- Joins a solenoid to a KF16 vacuum port and admits room air in a metered flow.
- Datum: the solenoid's base plane, on the valve axis.
- Above: spigot 11.94 × 3, flange 17.4, O-ring 12 × 1.5. Four M3.5 screws at 24.6 × 22.6 reach 8.3 down.
- Plunger: rubber disc 6 across, free face at −9.25, to be squeezed 0.25; spring 4.3 N, stroke 1.
- Below: KF16 flange (30, recess 17.2), sealing face at −43.55.
- Two M6 inserts, an air filter and a jewel orifice: each seals on its nose (4.8 × 3.2) with an O-ring 2 × 1, 11 below its mouth. The filter unscrews from outside, the orifice from below. The filter's hexagon head, 8 across flats, stands out 6 from the mouth.
- Opening must send no burst of air into the vacuum.
- Behind the solenoid a cable gland 20 across hangs down to −9, its axis 37 behind the valve's.
- Dirt must not settle on the seat. 1 bar outside, vacuum below. 300 a year.

Nearly every face is round and on one axis, so the body is turned from 6061 and left bare; threads, gutter and air inlet follow on the mill.

The upper part is 40 × 20 mm, enough for the solenoid's screws. Below it a 19.5 mm stem ends in the KF16 flange. A 12 mm chamber centres the spigot, and a step 16 × 1.15 squeezes its O-ring by 23%.

The seat lies at −9: a land 3.5 mm across round a 2 mm bore. The spring puts 4.3 N on 6.5 mm², or 0.66 MPa. A gutter 1.5 mm deep round the land catches dirt.

The orifice screws up the stem and stops only 4 mm under the seat. All air that passes the seat must still pass the orifice, so opening sends no burst. The small space between them soon empties once the valve is shut.

The filter's axis is at −7, level with the gland. Straight back, it could not come out. Turned 25° it passes the gland and still misses the nearest screw hole by about 1.6 mm.

CAD program (build123d, mm):

```python
"""Valve body."""

from math import cos, radians, sin, tan
from build123d import *

AXIS_Z = 45  # a common reference height; it cancels out in STEM_FACE
GAS_JOINT_Z = AXIS_Z + 51  # middle of the KF16 centring ring
EDGE, FINE_EDGE = 0.4, 0.2  # broken edges of machined pieces
PITCH = {3: 0.5, 3.5: 0.6, 4: 0.7, 5: 0.8, 6: 1, 10: 0.75}
TAP_ROOM = 3  # pitches of drilled hole under a blind thread
KF16_D, KF16_NECK = 30, 19.5
KF16_RECESS = 17.2
KF_RIM, KF_TAPER, KF_RECESS_DEEP = 3, 15, 2.5
KF_BLEND = 0.8  # from the flange's back into its neck
KF_WEB = 3.9
SPOT_FACE = 10
VALVE_Z = AXIS_Z + 96.5
VALVE_D, VALVE_H = 40, 20
STEM_FACE = GAS_JOINT_Z + KF_WEB / 2 - VALVE_Z
STEM_BORE, STEM_END = 12, 24  # the restrictor is screwed into its end, close behind the seat
SEAT_BORE, SEAT_DEEP = 2, 9
SEAT_D, GUTTER_W, GUTTER_DEEP = 3.5, 3.3, 1.5  # the seat stands in a gutter, where dirt falls clear of it
INLET_DEEP, INLET_FACE, INLET_HOLE = 7, 19, 2
INLET_TURN = 25  # degrees from the rear to the right, so that the filter unscrews past the cable gland
INSERT_D, INSERT_THREAD, INSERT_FLOOR = 6, 9.4, 11  # filter and restrictor are inserts M6, in ports that are alike
INSERT_SEAL_D = 4.1
INSERT_SEAL_DEEP = 0.75
CHAMBER_D = 12  # it centres the solenoid's spigot
GUIDE_SEAL_D = 16
GUIDE_SEAL_DEEP = 1.15
TOP_SCREWS, TOP_SCREW_D = (24.6, 22.6), 3.5
TOP_THREAD = 10
UP = (Align.CENTER, Align.CENTER, Align.MIN)
DOWN = (Align.CENTER, Align.CENTER, Align.MAX)


def polar(r, angle):
    return r * cos(radians(angle)), r * sin(radians(angle))


def half_section(*points):
    """The outline of a turned piece: corners (r, z), or (r, z, radius) where they are rounded."""
    with BuildSketch(Plane.XZ) as section:
        with BuildLine():
            Polyline(*[point[:2] for point in points], close=True)
        make_face()
        for r, z, *radius in points:
            if any(radius):
                fillet(section.vertices().sort_by_distance((r, z))[0], *radius)
    return section.sketch


def kf_back(flange, d):
    """How thick a KF flange is at diameter d."""
    return KF_RIM + (flange - d) / 2 * tan(radians(KF_TAPER))


def kf_outline(flange, recess, neck, blend=KF_BLEND):
    """A KF flange with its face on z = 0, from the floor of the recess round to the neck."""
    inside, outside = recess / 2, flange / 2
    return [(inside, KF_RECESS_DEEP), (inside, FINE_EDGE), (inside + FINE_EDGE, 0), (outside - FINE_EDGE, 0), (outside, FINE_EDGE),
            (outside, KF_RIM), (neck / 2, kf_back(flange, neck), blend)]


def tapped_hole(d, deep):
    """A blind thread from z = 0 downward, over its deeper tap drill."""
    r, drilled = (d - PITCH[d]) / 2, deep + TAP_ROOM * PITCH[d]
    with BuildPart() as hole:
        revolve(half_section((0, 0), (d / 2, 0), (d / 2, -deep), (r, -deep), (r, -drilled), (0, -drilled - 0.6 * r)), Axis.Z)
    return hole.part


HOUSING_SCREWS = [(i * TOP_SCREWS[0] / 2, k * TOP_SCREWS[1] / 2) for k in (-1, 1) for i in (-1, 1)]


def insert_port():
    """From z = 0 downward: the thread, the stop for the insert's nose, and the seat of its O-ring."""
    with BuildPart() as port:
        for d, deep in ((INSERT_D, INSERT_THREAD), (INSERT_D - PITCH[INSERT_D], INSERT_FLOOR), (INSERT_SEAL_D, INSERT_FLOOR + INSERT_SEAL_DEEP)):
            Cylinder(d / 2, deep, align=DOWN)
    return port.part


r, room = VALVE_D / 2, CHAMBER_D / 2
screw_hole, port = tapped_hole(TOP_SCREW_D, TOP_THREAD), insert_port()
with BuildPart() as body:
    revolve(half_section(
        *[(x, STEM_FACE + z, *blend) for x, z, *blend in kf_outline(KF16_D, KF16_RECESS, KF16_NECK)],  # KF16
        (KF16_NECK / 2, -VALVE_H, KF_BLEND), (r - EDGE, -VALVE_H), (r, EDGE - VALVE_H), (r, -EDGE), (r - EDGE, 0),
        (GUIDE_SEAL_D / 2, 0), (GUIDE_SEAL_D / 2, -GUIDE_SEAL_DEEP), (room, -GUIDE_SEAL_DEEP), (room, -SEAT_DEEP),
        (SEAT_BORE / 2, -SEAT_DEEP), (SEAT_BORE / 2, -STEM_END), (INSERT_D / 2, -STEM_END),
        (STEM_BORE / 2, -STEM_END - 0.3 * (STEM_BORE - INSERT_D)), (STEM_BORE / 2, STEM_FACE + KF_RECESS_DEEP)), Axis.Z)
    with Locations(Location((0, 0, -STEM_END), (180, 0, 0))):  # for the restrictor
        add(port, mode=Mode.SUBTRACT)
    with BuildSketch(Plane.XY.offset(-SEAT_DEEP)):
        Circle(SEAT_D / 2 + GUTTER_W)
        Circle(SEAT_D / 2, mode=Mode.SUBTRACT)
    extrude(amount=-GUTTER_DEEP, mode=Mode.SUBTRACT)
    with Locations(*HOUSING_SCREWS):
        add(screw_hole, mode=Mode.SUBTRACT)
    with Locations(Plane((0, 0, -INLET_DEEP), z_dir=polar(1, 90 - INLET_TURN)).offset(INLET_FACE)):  # air inlet: spot face, the filter's port, and the hole into the chamber
        Cylinder(SPOT_FACE / 2, r, align=UP, mode=Mode.SUBTRACT)
        add(port, mode=Mode.SUBTRACT)
        Cylinder(INLET_HOLE / 2, INLET_FACE, align=DOWN, mode=Mode.SUBTRACT)

result = body.part
```
